- White right boot of a desk robot that stands still; it links thigh and sole. 100 a year, indoors.
- Datum: desk below the foot's centre; x outward, y toward the toe, z up; mm.
- Sole: flat floor at z 5.8, in a recess that follows the boot's outline 0.2 outside it; the rim rises to z 7.2, and to z 10.5 round the back half. Three 2.9 × 9.5 screws from below at (0, 22) and (±14, −26), 7.1 of each left for thread.
- Thigh: oval foot 35.2 × 44.4, centred at (−5.6, −14.6, 37.6), tilted 13.5° back and 6° inward. It needs a shallow seat. Its two screws are driven from below, ±13 on the long axis.
- A blue band, about 42 × 51 outside, sits round the thigh on the same plane.
- Two ankle ornaments, 16.4 across, one each side at y −12.5, z about 27, each with one 2.9 screw.
- Load: about 5 N down through the thigh.

With 5 N to carry, the boot can be a thin shell: PLA with a 1.6 mm skin, open below. The open side lets a screwdriver reach the thigh's screws before the sole closes it.

Two simple shapes make the form. A shaft runs from a 54 × 67 mm base to the tilted oval top, and a domed toe cap, 50 mm wide, grows out of its front. Panel lines are cut into the shaft only.

The top is a deck 4.2 mm thick: 1.2 mm for the seat that locates the thigh, and 3 mm under the screw heads. Three 7 mm columns take the sole's screws. At each ankle a round pocket, 16.8 mm across, locates the ornament, with a boss behind it for the screw.

It prints standing on its open side, with support inside where it doesn't show.

The model, in CadQuery:

```python
"""Boot right: the left boot is drawn first, with its toe toward -y, and mirrored at the end, which turns y toward the toe."""

import math
from itertools import accumulate
import cadquery as cq

WALL = 2.4  # seats, sockets and decks that bear load
THIN_WALL = 2.0  # floors and panels
SKIN = 1.6  # shells: three beads
FIT = 0.2  # a side, where pieces are pushed or glued together
FINE_GROOVE, SOFT_GROOVE, LINE_R = (1.2, 0.6), (1.6, 0.5), 2.5  # panel lines: width and depth; radius of their corners
FAR = 100  # reaches out of any shell
BOOT_TOP = cq.Location((-5.6, 14.6, 37.6), (1, 0, 0), -13.5) * cq.Location((0, 0, 0), (0, 1, 0), -6)  # on the foot
BOOT_TOP_SIZE = (20.8, 25.4)  # half width, half length
BOOT_BASE, BOOT_BASE_Y, BOOT_FULL = (27, 33.5), 7.5, 2.3
TOE_CAP, TOE_CAP_Y = (25, 25, 20), -11  # half axes
THIGH_FOOT = (17.6, 22.2)
BOOT_SIDE_LINES = [[(-4.5, 37), (-4.5, 25.5), (5, 13.5), (30, 16.5)], [(-4.5, 25.5), (-10, 23.5), (-11.5, 28), (-7.5, 36.5)]]  # y, z
BOOT_FRONT_LINES = [[(-18, 25), (-10, 28.3), (-2, 29.3), (7, 28.3), (14, 25)], [(-2.5, 29.3), (-4, 40.5)]]  # x, z
BOOT_TOP_LINE = [(-21.5, 36.3), (-14, 39.3), (-5, 40.3), (3, 40.3), (10, 39.3)]  # x, z: under the band
ANKLES = [cq.Location((-24.9, 12.5, 26.5), (0, 1, 0), -88), cq.Location((17.5, 12.5, 27), (0, 1, 0), 69)]  # seats of the inner and the outer ring
ANKLE_PROFILE = [(8.2, 0), (8.2, 3.2), (5.6, 3.7), (5.2, 5.2), (3.3, 5.2)]
SOLE_FLOOR = 5.8
SHELL_SCREW = (2.9, 9.5)
GRIP = 3  # under the head of a shell screw
BOSS_D = 7
WELL_D = 9.2
THIGH_SINK = 1.2
THIGH_SCREW_Y = 13
BOOT_DECK, BOOT_WINDOW = THIGH_SINK + GRIP, (28, 18)
SOLE_SCREWS = [(0, -22), (14, 26), (-14, 26)]
ANKLE_GRIP = 2
SOLE_GRIP = WALL
FOOT_SCREWS = [cq.Location((x, y, SOLE_FLOOR - SOLE_GRIP), (1, 0, 0), 180) for x, y in SOLE_SCREWS]


def oval(x0, x1, y0, y1, full=2.0):
    """A closed curve in that box; its fullness is 2 for an ellipse and grows toward a square."""
    points = []
    for k in range(24):
        s, c = math.sin(k * math.pi / 12), math.cos(k * math.pi / 12)
        r = (abs(s) ** full + abs(c) ** full) ** (-1 / full)
        points.append(cq.Vector((x0 + x1) / 2 - (x1 - x0) / 2 * r * s, (y0 + y1) / 2 + (y1 - y0) / 2 * r * c, 0))
    start = cq.Vector(points[1].x - points[0].x, 0, 0)
    edge = cq.Edge.makeSpline([*points, points[0]], tangents=[start, start], parameters=list(range(25)), scale=False)
    return cq.Wire.assembleEdges([edge])


def centred(half_axes, grow=0.0, full=2.0):
    a, b = (v + grow for v in half_axes)
    return oval(-a, a, -b, b, full)


def ellipsoid(half_axes, grow=0.0):
    a, b, c = (v + grow for v in half_axes)
    ball = cq.Workplane().sphere(1).val().rotate((0, 0, 0), (0, 0, 1), 90)
    return ball.transformGeometry(cq.Matrix([[a, 0, 0, 0], [0, b, 0, 0], [0, 0, c, 0]]))


def rounded_line(points, radius):
    """Straight lines through the points, each corner rounded as far as its sides allow."""
    points, edges = [cq.Vector(*p, 0) for p in points], []
    last = points[0]
    for a, b, c in zip(points, points[1:], points[2:]):
        u, v = (a - b).normalized(), (c - b).normalized()
        half = u.getAngle(v) / 2
        cut = min(radius / math.tan(half), 0.45 * (a - b).Length, 0.45 * (c - b).Length)
        start, end = b + u * cut, b + v * cut
        middle = b + (u + v).normalized() * (cut * (1 - math.sin(half)) / math.cos(half))
        edges += [cq.Edge.makeLine(last, start), cq.Edge.makeThreePointArc(start, middle, end)]
        last = end
    return cq.Wire.assembleEdges([*edges, cq.Edge.makeLine(last, points[-1])])


def groove(skin, plane, line, size):
    """What a panel line takes away: a blunt V, square to the skin where the line falls on it along the plane's normal."""
    count = max(8, round(line.Length() / 1.5))
    reach = plane.zDir * FAR
    hits = []
    for point in line.positions([k / count for k in range(count + 1)]):
        point = plane.toWorldCoords(point)
        chord = cq.Edge.makeLine(point - reach, point + reach).intersect(skin)
        at = max((end.Center() for end in chord.Vertices()), key=lambda p: p.dot(plane.zDir))
        face = skin.facesIntersectedByLine(point + reach, plane.zDir)[0]
        hits.append((at, face.normalAt(at).normalized()))
    sections = []
    for k, (at, out) in enumerate(hits):
        across = out.cross(hits[min(k + 1, len(hits) - 1)][0] - hits[max(k - 1, 0)][0]).normalized()
        sections.append([at + across * (u * size[0] / 2) + out * (v * size[1]) for u, v in ((-0.5, -1), (0.5, -1), (1.25, 0.5), (-1.25, 0.5))])
    run = [0.0, *accumulate((b[0] - a[0]).Length for a, b in zip(hits, hits[1:]))]
    rails = [cq.Edge.makeSpline(list(points), parameters=run) for points in zip(*sections)]
    walls = [cq.Face.makeRuledSurface(a, b) for a, b in zip(rails, rails[1:] + rails[:1])]
    ends = [cq.Face.makeFromWires(cq.Wire.makePolygon(end, close=True)) for end in (sections[0], sections[-1])]
    return cq.Solid.makeSolid(cq.Shell.makeShell([*walls, *ends]))


def boot_shaft(wall=0.0):
    """The boot's shaft, or the room inside it; like the toe cap, it reaches under the sole's floor."""
    base = centred(BOOT_BASE, -wall, BOOT_FULL).moved(cq.Location((0, BOOT_BASE_Y, SOLE_FLOOR - 0.5)))
    return cq.Solid.makeLoft([base, centred(BOOT_TOP_SIZE, -wall).moved(BOOT_TOP)])


def toe_cap(wall=0.0):
    return ellipsoid((*TOE_CAP[:2], TOE_CAP[2] + 1), -wall).moved(cq.Location((0, TOE_CAP_Y, SOLE_FLOOR - 1)))


def bore(d, depth, lead):
    """A hole down from z = 0, with a lead-in."""
    profile = [(0, 0), (d / 2 + lead, 0), (d / 2, -lead), (d / 2, -depth), (0, -depth)]
    return cq.Workplane("XZ").polyline(profile).close().revolve(360, (0, 0, 0), (0, 1, 0))


def pilot(screw, grip):
    """The hole in which a screw forms its thread; the head bears on z = 0."""
    d, length = screw
    return bore(0.8 * d, length - grip + 1, 0.12 * d).translate((0, 0, -grip)).val()


def make_boot_left():
    shaft = boot_shaft()
    top = cq.Workplane(cq.Plane(BOOT_TOP))

    room = (
        cq.Workplane(obj=boot_shaft(SKIN))
        .union(cq.Workplane(obj=toe_cap(SKIN)))
        .cut(top.workplane(offset=-BOOT_DECK).rect(2 * FAR, 2 * FAR).extrude(FAR))
        .cut(cq.Workplane().pushPoints(SOLE_SCREWS).cylinder(2 * FAR, BOSS_D / 2))
    )
    for ankle in ANKLES:
        seat = cq.Workplane(cq.Plane(ankle))
        room = room.cut(seat.cylinder(2 * THIN_WALL, ANKLE_PROFILE[0][0] + THIN_WALL))
        room = room.cut(seat.circle(BOSS_D / 2).extrude(-SHELL_SCREW[1]))

    boot = cq.Workplane(obj=shaft)
    for side_line, front_line, size in zip(BOOT_SIDE_LINES, BOOT_FRONT_LINES, (SOFT_GROOVE, FINE_GROOVE)):
        for name, line in (("YZ", side_line), ("ZY", [p[::-1] for p in side_line]), ("XZ", front_line)):
            boot = boot.cut(groove(shaft, cq.Plane.named(name), rounded_line(line, LINE_R), size))
    boot = boot.cut(groove(shaft, cq.Plane.named("XZ"), rounded_line(BOOT_TOP_LINE, FAR), SOFT_GROOVE))

    boot = (
        boot.union(cq.Workplane(obj=toe_cap()))
        .cut(cq.Workplane(origin=(0, 0, SOLE_FLOOR)).rect(2 * FAR, 2 * FAR).extrude(-FAR))
        .cut(room)
    )

    # the thigh's seat, its window and the clearance holes of its screws
    foot = centred(THIGH_FOOT, FIT).moved(BOOT_TOP * cq.Location((0, 0, -THIGH_SINK)))
    boot = (
        boot.cut(top.newObject([foot]).toPending().extrude(2 * THIGH_SINK))
        .cut(top.slot2D(*BOOT_WINDOW).extrude(-2 * BOOT_DECK))
        .cut(
            top.workplane(offset=-BOOT_DECK)
            .pushPoints([(0, THIGH_SCREW_Y), (0, -THIGH_SCREW_Y)])
            .circle(SHELL_SCREW[0] / 2 + FIT)
            .extrude(GRIP)
        )
    )

    for ankle in ANKLES:
        boot = boot.cut(cq.Workplane(cq.Plane(ankle)).circle(ANKLE_PROFILE[0][0] + FIT).extrude(WELL_D))
    for ankle in ANKLES:
        boot = boot.cut(pilot(SHELL_SCREW, ANKLE_GRIP).moved(ankle * cq.Location((0, 0, ANKLE_GRIP))))
    for screw in FOOT_SCREWS:
        boot = boot.cut(pilot(SHELL_SCREW, SOLE_GRIP).moved(screw))
    return boot


piece = make_boot_left()

result = piece.mirror("XZ")
```
